A mobile robot charges through three copper bars on its front. One part must hold them apart and in line.

- Datum: the middle of the part's front face, x across, y up.
- Bars: 42 x 7 mm on the face, 17 mm long, with corner radii of 2 mm. They lie at y -13, 0 and 13 mm and stand 15 mm proud of the front face.
- Each bar has three M3 threads in its back, at x -12, 0 and 12 mm. The middle one takes a brass post 6.4 mm across its corners, which carries the lead.
- Behind is a steel bracket with 4.5 mm holes at x ±26.5, y ±18 mm, open in the middle.
- The front lies in a panel opening of 66 x 50 mm.
- 48 V and 10 A; the dock's sprung contacts press on the bars and slide across them.
- Dust and damp from floor cleaning.
- 150 a year.

This is an insulator that takes sideways rubbing, so I want tight seats and a plastic that takes up little water. Acetal gives both, and mills cleanly. For 150 a year two set-ups, front and back, are cheaper than a mould.

The block is 63 x 47 mm, which leaves 1.5 mm all round in the panel. Each bar sits 2 mm deep in its own pocket with 0.2 mm of play a side. Clamped by its screws, it resists the sliding by friction. Should it slip, the pocket's wall and the screws stop it together, as an M3 screw also has 0.2 mm a side in its 3.4 mm hole. Between pockets 5.6 mm of plastic remains.

Two M3 screws per bar come from behind through 3.4 mm holes. The middle hole is 7 mm, wide enough for the brass post to pass and bear directly on the copper. The current joint is then metal to metal, and creep in the plastic can't slacken it.

At 17 mm the block has depth for four blind M4 threads in its back, 9 mm long in 12 mm holes. They leave 5 mm of closed plastic in front, so no fixing to the steel bracket shows on the live side.

The part in CadQuery (millimetres):

```python
"""Contact block. The origin is the middle of its back face; z points forward, and the front face with the brief's datum is at z = 17."""

import cadquery as cq

PASS = {3: 3.4, 4: 4.5, 5: 5.5, 6: 6.6, 8: 9}  # clearance holes
BLOCK_W = 63
BLOCK_H = 47
BLOCK_T = 17
BLOCK_R = 3
BAR_W = 42
BAR_H = 7
BAR_PITCH = 13
BAR_SINK = 2
BAR_R = 2
BAR_PLAY = 0.2
BLOCK_SCREWS = (53, 36)
BAR_SCREWS = 24
BLOCK_THREAD = 9
TERMINAL_HOLE = 7

bar_pocket = (
    cq.Sketch()
    .rect(BAR_W + 2 * BAR_PLAY, BAR_H + 2 * BAR_PLAY)
    .vertices()
    .fillet(BAR_R + BAR_PLAY)
)

insulator = (
    cq.Workplane("XY")
    .rect(BLOCK_W, BLOCK_H)
    .extrude(BLOCK_T)
    .edges("|Z")
    .fillet(BLOCK_R)
    .faces(">Z")
    .workplane(origin=(0, 0, BLOCK_T))
    .pushPoints([(0, k * BAR_PITCH) for k in (-1, 0, 1)])
    .placeSketch(bar_pocket)
    .cutBlind(-BAR_SINK)
)

insulator = (
    insulator.faces("<Z")
    .workplane(origin=(0, 0, 0))
    .tag("back")
    .rarray(BAR_SCREWS, BAR_PITCH, 2, 3)
    .hole(PASS[3])
    .workplaneFromTagged("back")
    .rarray(1, BAR_PITCH, 1, 3)
    .hole(TERMINAL_HOLE)  # a brass post takes each lead to its bar, metal to metal
    .workplaneFromTagged("back")
    .rarray(*BLOCK_SCREWS, 2, 2)
    .hole(4, BLOCK_THREAD)
    .workplaneFromTagged("back")
    .rarray(*BLOCK_SCREWS, 2, 2)
    .hole(3.3, BLOCK_THREAD + 3)
)

result = insulator
```
